This panel closes the front of a hospital cart's cabinet and carries its control plate. 120 a year.

Datum: cart's centre line, floor, and the surrounding covers' front face; depth counts rearward.
- The covers leave an opening 227.6 mm wide, from 211 to 881 mm high, with corners of 43 mm. Their face curves back at the bottom (radius 50, from 253 mm down) and at the top (radius 54, from 832 mm up). The panel follows it and stands slightly proud.
- A control plate, 136 x 236 mm, is bonded on the front from 600 to 836 mm high. Behind it sit a speaker 88 mm across, centred at 686, a light at 757 and a button at 803.
- Four mounting studs, 28 mm across, are glued behind at 78 mm each side, 350 and 690 mm high.
- Air must pass low down.
- Finger pressure, gel and disinfectant.

A panel this large, curved at both ends, suits vacuum forming: one simple tool is enough for 120 a year. Bent sheet would follow the curves but leave open corners. I choose 3 mm ABS, painted.

The face stands 8 mm proud of the covers, so small differences between them don't show as a step either way. The sides run back 54 mm from the face, which stiffens the panel and hides its raw edge behind the covers. They have 3° of draft to leave the tool, and the front edge is rounded to 8 mm. At the covers' face this leaves a gap of about 1.2 mm on each side.

One opening of 100 x 192 mm clears speaker, light and button together. It leaves the control plate a bonding border of 18 mm at the sides, 30 below and 14 above. Low down, 45 slots of 3 x 9 mm are routed in three rows.

CAD program (build123d, mm):

```python
"""Front panel. Z is 0 on the floor; y runs rearward, and the covers' front face beside the panel lies at y = -146.
CABINET_SIDE is the covers' side view carried on to the centre line, 6 mm further forward; PANEL_PROUD counts from there."""

import math
from build123d import *

SHEET_WALL, DRAFT = 3, 3  # of the formed covers
CABINET_X = 137
CABINET_SIDE = [(-152, 197, 56), (457, 197, 78), (457, 750, 112), (166, 797, 48), (106, 929, 30), (-152, 882, 60)]
PANEL_W, PANEL_Z, PANEL_R, PANEL_EDGE, PANEL_PROUD, PANEL_BACK = 226, (212, 880), 42, 8, 2, -100
PANEL_Y = CABINET_SIDE[0][0] - PANEL_PROUD
INSERT_W = 136
INSERT_Z = (600, 836)
VENT, VENT_Z, VENT_PITCH, VENT_COUNT = (3, 9), 251, (10, 13), (15, 3)
UP = Vector(0, 0, 1)


def rounded(corners, grow=0):
    """A flat outline through corners (x, y) or (x, y, radius), grown all round."""
    points, count = [Vector(*c[:2]) for c in corners], len(corners)
    hand = math.copysign(1, sum(points[k - 1].cross(points[k]).Z for k in range(count)))
    bends = []
    for k, (p, corner) in enumerate(zip(points, corners)):
        a, b = (p - points[k - 1]).normalized(), (points[(k + 1) % count] - p).normalized()
        p += (a + b).cross(UP) * hand * grow / (1 + a.dot(b))
        r = max(corner[2] + grow * math.copysign(1, hand * a.cross(b).Z), 0) if corner[2:] else 0
        half = math.radians(a.get_angle(b)) / 2
        bends.append((p - a * r * math.tan(half), p + (b - a).normalized() * r * (1 / math.cos(half) - 1), p + b * r * math.tan(half)) if r else (p, p, p))
    edges = []
    for k, (start, middle, end) in enumerate(bends):
        edges += [Edge.make_line(bends[k - 1][2], start)] if (start - bends[k - 1][2]).length > 1e-6 else []
        edges += [Edge.make_three_point_arc(start, middle, end)] if start != end else []
    face = Face(Wire(edges))
    return face if face.normal_at().Z > 0 else -face


def window(u0, u1, v0, v1, r):
    return [(u0, v0, r), (u1, v0, r), (u1, v1, r), (u0, v1, r)]


def prism(face, plane, z0, z1):
    return Solid.extrude(plane.offset(z0) * face, plane.z_dir * (z1 - z0))


def drafted(face, plane, z0, z1, angle):
    """A face that lies at z0, drawn up to z1 with draft."""
    return Solid.extrude_taper(plane.offset(z0) * face, plane.z_dir * (z1 - z0), angle)


FRONT = Plane((0, 0, 0), x_dir=(1, 0, 0), z_dir=(0, -1, 0))  # u is x, v is z


def panel_form(wall, below=0):
    """The front panel's inside (wall 0), or its outside; it follows the cabinet round the upper and lower corner."""
    grow = wall - SHEET_WALL
    with BuildPart() as part:
        add(drafted(rounded(window(-PANEL_W / 2 - 2, PANEL_W / 2 + 2, *PANEL_Z, PANEL_R), grow + below * math.tan(math.radians(DRAFT))), FRONT, -PANEL_BACK - below, 10 - PANEL_Y, DRAFT))
        add(prism(rounded(CABINET_SIDE, PANEL_PROUD + grow), Plane.YZ, -CABINET_X, CABINET_X), mode=Mode.INTERSECT)
        face = [f for f in part.faces() if abs(f.normal_at().Y) > 0.1 and f.center().Y < PANEL_BACK - 1]
        edges = [e for f in face for e in f.edges()]
        fillet([e for e in edges if sum(e.is_same(other) for other in edges) == 1], PANEL_EDGE + grow)
    return part.part


def vent_spots():
    (across, up), (columns, rows) = VENT_PITCH, VENT_COUNT
    return [(across * (column - (columns - 1) / 2), VENT_Z + up * row) for column in range(columns) for row in range(rows)]


def insert_opening():
    return window(-INSERT_W / 2 + 18, INSERT_W / 2 - 18, INSERT_Z[0] + 30, INSERT_Z[1] - 14, 12)


with BuildPart() as part:
    add(panel_form(SHEET_WALL))
    add(panel_form(0, 5), mode=Mode.SUBTRACT)
    with BuildSketch(FRONT.offset(1 - PANEL_Y)):
        add(rounded(insert_opening()))
        with Locations(vent_spots()):
            SlotOverall(VENT[1], VENT[0], rotation=90)
    extrude(amount=-2 * SHEET_WALL - 1, mode=Mode.SUBTRACT)

result = part.part
```
